- Sets the height at which a pipette's delivery stroke ends. The service desk turns it from above with a simple tool; it must then stay put.
- Datum: its lower face at mid-setting. A spring-loaded sleeve presses up there with up to 10 N, between radii of 4.65 and 6.65 mm.
- Adjustment: 0.5 mm up or down. Each millimetre changes the delivery by 0.80 µL, and 0.3 µL each way is required.
- Frame: M15 × 0.75 thread in glass-filled PBT from 2.3 to 7.3 mm; below it a plain bore of 13.7 mm.
- The plunger's 8 mm shaft slides and turns through the middle.
- Above, a fixed ring with a 14.4 mm opening starts at 7.4 mm, and the button comes down to 8.6 mm.
- Ethanol may reach its top.
- Yearly need: 50,000.

This nut needs fine movement and a hold that does not depend on glue. Acetal runs smoothly in the frame's glass-filled thread and along the shaft. Injection moulding makes the thread too: a split tool forms it together with the O-ring groove.

- **Thread:** M15 × 0.75, 4.1 mm long. A tenth of a turn moves the stop 0.075 mm, or 0.06 µL, so a correction is easy to meter. The full 0.5 mm gives 0.40 µL, more than the 0.3 µL asked.
- **Brake:** a 13.4 mm spigot below the thread has a groove for a 12 × 1 mm O-ring. The frame's plain bore squeezes the ring by about 17%, and its friction holds the setting.
- **Tool slots:** two arcs in the top, 1.2 mm wide and 2.8 mm deep, take a pin tool that reaches past the shaft.
- **Bore:** 8.2 mm at the foot, which leaves the shaft 0.1 mm all round.

CAD program (CadQuery, mm):

```python
"""Calibration nut. Height 0 is the foot of its thread, 2.8 mm above its lower face."""

import math
import cadquery as cq

PLAY = 0.1
STEM_D = 8
CALIBRATION_D = 15
CALIBRATION_H = 4.1
BRAKE_D, BRAKE_H, BRAKE_GROOVE = 12, 2.8, (-2.2, -0.85)  # its spigot, grooved for the O-ring that locks it


def polar(r, angle):
    return r * math.cos(math.radians(angle)), r * math.sin(math.radians(angle))


def sector(plan, r0, r1, a0, a1):
    middle = (a0 + a1) / 2
    return (
        plan.moveTo(*polar(r0, a0))
        .threePointArc(polar(r0, middle), polar(r0, a1))
        .lineTo(*polar(r1, a1))
        .threePointArc(polar(r1, middle), polar(r1, a0))
        .close()
    )


h, root, (low, high) = CALIBRATION_H, BRAKE_D / 2 + 0.04, BRAKE_GROOVE
nut = (
    cq.Workplane("XZ")
    .polyline([
        (STEM_D / 2 + PLAY, -BRAKE_H), (6.7, -BRAKE_H), (6.7, low), (root, low), (root, high), (6.7, high), (6.7, 0),
        (CALIBRATION_D / 2, 0), (CALIBRATION_D / 2, h), (5.1, h), (4.9, h + 0.7), (STEM_D / 2 + 0.18, h + 0.7),
    ])
    .close()
    .revolve(360, (0, 0, 0), (0, 1, 0))
)
for a in (0, 180):  # slots for the service tool
    nut = nut.cut(sector(cq.Workplane("XY", origin=(0, 0, h)), 5.2, 6.4, a + 45, a + 135).extrude(-2.8))

result = nut
```
